One piece, 80 a year, must roof either side of an underwater inspection vehicle when turned half round, with no screw head proud. From the vehicle's centre (x outboard, y lengthwise, mm), it meets the centre roof at x 157.3; a bulkhead at x 193.65 has M5 threads at y 0 and ±152 and tabs 12.7 x 30, 12.5 high, at y ±45; further M5 threads lie at (172, ±99) and (172, ±167.2), 5 mm pins at (164, ±172.4), and 45° corner posts have a 5 mm pin at (321.9, ±300.9) with an M5 thread 11 each side. M5 screws hang a lamp at x 241 and 265, y ±258, and foam at (244, ±35); vertical thrusters, 125 across, draw water at (265, ±130), and a gloved hand or sling lifts 330 N near the outer edge, all within x 375 and y ±375.

The plate has to tie posts, bulkhead and rails together, pass water and serve as a handle without adding weight in water. I rout it from 12.7 mm HDPE, which floats and doesn't corrode. That thickness also covers the 12.5 mm tabs, whose slots have 0.3 mm of play a side and relieved corners.

Front and rear mirror each other, so one piece does both sides. The 128 mm inlets leave 1.5 mm round the thrusters' outline. Outer corners are cut at 45° to follow the posts.

The hand slot is 110 x 30 mm and leaves a strip 20 mm wide. Taken as simply supported, that strip sees 330 x 110 / 4 = 9,075 N mm on 538 mm³, or 17 MPa; HDPE yields at about 25. All seventeen M5 holes are counterbored 5.5 mm deep from above, so the heads lie below the face and the router needs one set-up.

CAD program (build123d, mm):

```python
"""Top side plate."""

import math
from build123d import *

CLEAR = {2.2: 2.5, 2.5: 2.9, 2.9: 3.2, 3: 3.4, 4: 4.5, 5: 5.5}
CBORE_D, CBORE_DEPTH = 9.5, 5.5  # M5 cap screws lie under the plates' faces
FIT, TAB_FIT = 0.1, 0.3  # play across a pin's hole, and on each side of a routed tab
DOGBONE_R = 3.2
SHEET = 12.7
HEIGHT = 240
HALF_WIDTH = 341
HALF_LENGTH = 320
FRONT = -HALF_LENGTH
FLOOR, CEILING = SHEET, HEIGHT - SHEET
CORNER_CUT, CORNER_R = 27, 8
TOP_SEAM = 157.5
SEAM_GAP = 0.4
AIR_HOLE_AT = (173, FRONT + 71)
DRAIN_D = 4
INLET_D = 128
HANDHOLD = (110, 30)
HANDHOLD_X = 306
UPRIGHT_INSET = 1.5
UPRIGHT_SCREW = 11
DOWEL_D = 5
BULKHEAD_X = 200
BULKHEAD_MID = BULKHEAD_X - SHEET / 2
BULKHEAD_SCREWS = {FLOOR: (-125, 0, 125), CEILING: (-152, 0, 152)}
TAB_Y = 45
TAB_L = 30
SADDLE_Y, CLEAT_Y = (-99, 151), 99
SADDLE_SCREWS = (-160, 0, 160)
HATCH_SCREW_X, SEAM_SCREW_X, RAIL_DOWEL_X = 149, 172, 164  # the top centre plate lifts out with the foam, as a hatch
FAIRING_Y = FRONT + 72
FAIRING_T = 3
CREASE_X, SWEEP = 76, 33
RAIL_W = 25
RAIL_SCREW_X = 30
MID_FOAM_X = 79
MID_FOAM_PITCH = 90
FRONT_FOAM_Y = -145
FRONT_FOAM_PITCH = 150
REAR_FOAM_Y = 145
REAR_FOAM_PITCH = 70
SIDE_FOAM_X = 244
SIDE_FOAM_PITCH = 70
WEIGHT_Y = -24
WEIGHT_PITCH = 50
ANCHOR_Y = 256
ANCHOR_BOLT_X = 10
ANCHOR_ROWS = (30, 52)
ANCHOR_RAIL_SCREW_Y = 172
LIFT_Y = 130
PAD_X = 65
CAMERA_Y = FRONT + 45
FACE_T = 7
CAMERA_L = 74
LID_T = 10
CAMERA_REAR = -FACE_T - CAMERA_L
BRACKET_BOLT_X = 32
BRACKET_ROWS = (20, 42)
LAMP_AT = (253, FRONT + 4.5, 195.5)
LAMP = (88, 56, 36.5)
HANGER_BOLT = (12, 21)
SIDES = (1, -1)


def tan(degrees):
    return math.tan(math.radians(degrees))


def polar(radius, degrees):
    return radius * math.cos(math.radians(degrees)), radius * math.sin(math.radians(degrees))


def four(x, y):
    return [(x, y), (-x, y), (-x, -y), (x, -y)]


def facing(point, way):
    """A place whose z looks along way."""
    return Plane(origin=point, z_dir=way).location


def outline(points, radii=0):
    """A polygon with one corner radius, or one for each corner."""
    with BuildSketch() as sketch:
        Polygon(*points, align=None)
        for point, radius in zip(points, radii if isinstance(radii, list) else [radii] * len(points)):
            if radius:
                fillet(sketch.vertices().sort_by_distance((*point, 0))[0], radius)
    return sketch.sketch if sketch.face().normal_at().Z > 0 else Sketch([-sketch.face()])


def dogbones(places):
    """Router reliefs; each place is a corner and the diagonal toward the open side."""
    reach = DOGBONE_R * math.sqrt(0.5) - 0.1
    with Locations(*[(x + dx * reach, y + dy * reach) for x, y, dx, dy in places]):
        Circle(DOGBONE_R, mode=Mode.SUBTRACT)


def mortise(x, y, width, height, open_to=(0, 0)):
    """A hole for a tab, relieved in the corners that don't lie at an open edge."""
    width, height = width + 2 * TAB_FIT, height + 2 * TAB_FIT
    with Locations((x + 5 * open_to[0], y + 5 * open_to[1])):
        Rectangle(width + 10 * abs(open_to[0]), height + 10 * abs(open_to[1]), mode=Mode.SUBTRACT)
    dogbones([(x + i * width / 2, y + j * height / 2, -i, -j) for i, j in four(1, 1) if i != open_to[0] and j != open_to[1]])


def corner_plane(sx, sy):
    """At a cut corner, on the upright's inner face: y up, z out of the vehicle."""
    out = Vector(sx, sy, 0).normalized()
    middle = Vector(sx * (HALF_WIDTH - CORNER_CUT / 2), sy * (HALF_LENGTH - CORNER_CUT / 2), FLOOR)
    return Plane(middle - out * (UPRIGHT_INSET + SHEET), x_dir=Vector(0, 0, 1).cross(out), z_dir=out)


def behind_fairing(x, depth):
    """The point at x that lies depth behind the fairing's outer face."""
    return x, max(FAIRING_Y + depth, FAIRING_Y + (abs(x) - CREASE_X) * tan(SWEEP) + depth / polar(1, SWEEP)[0])


def upright_holes(along, sides=(1,)):
    return [tuple(corner_plane(sx, sy).from_local_coords((s, 0, SHEET / 2)))[:2] for sx in sides for sy in SIDES for s in along]


def rail_holes(x):
    return behind_fairing(x, FAIRING_T + RAIL_W / 2)


def both_ends(points):
    return [(x, sy * y) for x, y in points for sy in SIDES]


BRACKET_Y = CAMERA_Y - CAMERA_REAR + LID_T
HANGER_Y = LAMP_AT[1] + LAMP[2]
HANGER_BOLTS = [(LAMP_AT[0] + s * HANGER_BOLT[0], HANGER_Y + HANGER_BOLT[1]) for s in SIDES]
BRACKET_HOLES = [(s * BRACKET_BOLT_X, row) for row in BRACKET_ROWS for s in SIDES]
CAMERA_BOLTS = [(x, BRACKET_Y + y) for x, y in BRACKET_HOLES]
WEIGHT_BOLTS = [(0, WEIGHT_Y + s * WEIGHT_PITCH / 2) for s in SIDES]
RAIL_BOLTS = [rail_holes(s * RAIL_SCREW_X) for s in SIDES]
RAIL_END_BOLTS = [rail_holes(s * SEAM_SCREW_X) for s in SIDES]
RAIL_DOWELS = [rail_holes(s * RAIL_DOWEL_X) for s in SIDES]
ANCHOR_HOLES = [(s * ANCHOR_BOLT_X, row) for row in ANCHOR_ROWS for s in SIDES]
ANCHOR_BOLTS = [(x, ANCHOR_Y - row) for x, row in ANCHOR_HOLES]
ANCHOR_RAIL_SCREWS = [(s * ANCHOR_BOLT_X, ANCHOR_RAIL_SCREW_Y) for s in SIDES]
FOAM_BOLTS = four(MID_FOAM_X, MID_FOAM_PITCH / 2) + [(s * pitch / 2, y) for y, pitch in ((REAR_FOAM_Y, REAR_FOAM_PITCH), (FRONT_FOAM_Y, FRONT_FOAM_PITCH)) for s in SIDES]
SIDE_FOAM_BOLTS = both_ends([(SIDE_FOAM_X, SIDE_FOAM_PITCH / 2)])
TOP_CENTRE_SCREWS = both_ends(RAIL_BOLTS) + four(HATCH_SCREW_X, CLEAT_Y)
BOTTOM_CENTRE_SCREWS = RAIL_BOLTS + RAIL_END_BOLTS + ANCHOR_RAIL_SCREWS + [(x, y) for y in SADDLE_Y for x in SADDLE_SCREWS]
UPRIGHT_SCREWS = upright_holes((-UPRIGHT_SCREW, UPRIGHT_SCREW))
BOTTOM_SIDE_SCREWS = UPRIGHT_SCREWS + [(BULKHEAD_MID, y) for y in BULKHEAD_SCREWS[FLOOR]]
TOP_SIDE_SCREWS = UPRIGHT_SCREWS + [(BULKHEAD_MID, y) for y in BULKHEAD_SCREWS[CEILING]] + both_ends([(SEAM_SCREW_X, CLEAT_Y), rail_holes(SEAM_SCREW_X)])
PLATE_HOLES = {  # counterbored holes of each plate; the spare ones take rear lamps and more foam
    "top centre": TOP_CENTRE_SCREWS + FOAM_BOLTS,
    "top side": TOP_SIDE_SCREWS + both_ends(HANGER_BOLTS) + SIDE_FOAM_BOLTS,
    "bottom centre": BOTTOM_CENTRE_SCREWS + ANCHOR_BOLTS + CAMERA_BOLTS + WEIGHT_BOLTS,
    "bottom side": BOTTOM_SIDE_SCREWS,
}


def side_outline(seam):
    front = [(seam + SEAM_GAP / 2, FRONT), (HALF_WIDTH - CORNER_CUT, FRONT), (HALF_WIDTH, FRONT + CORNER_CUT)]
    return outline(front + [(x, -y) for x, y in front[::-1]], [0] + [CORNER_R] * 4 + [0])


def counterbores(plate, top):
    with Locations(*[facing((x, y, SHEET if top else 0), (0, 0, 1 if top else -1)) for x, y in PLATE_HOLES[plate]]):
        CounterBoreHole(CLEAR[5] / 2, CBORE_D / 2, CBORE_DEPTH)


def dowel_holes(places):
    with Locations(*places):
        Circle(DOWEL_D / 2 + FIT / 2, mode=Mode.SUBTRACT)


with BuildPart() as plate:
    with BuildSketch():
        add(side_outline(TOP_SEAM))
        with Locations(*both_ends([(BULKHEAD_X + PAD_X, LIFT_Y)])):
            Circle(INLET_D / 2, mode=Mode.SUBTRACT)
        with Locations(*both_ends([AIR_HOLE_AT])):
            Circle(DRAIN_D / 2, mode=Mode.SUBTRACT)
        for s in SIDES:
            mortise(BULKHEAD_MID, s * TAB_Y, SHEET, TAB_L)
        with Locations((HANDHOLD_X, 0)):
            SlotOverall(*HANDHOLD, rotation=90, mode=Mode.SUBTRACT)
        dowel_holes(upright_holes((0,)) + both_ends(RAIL_DOWELS[:1]))
    extrude(amount=SHEET)
    counterbores("top side", top=True)

result = plate.part
```
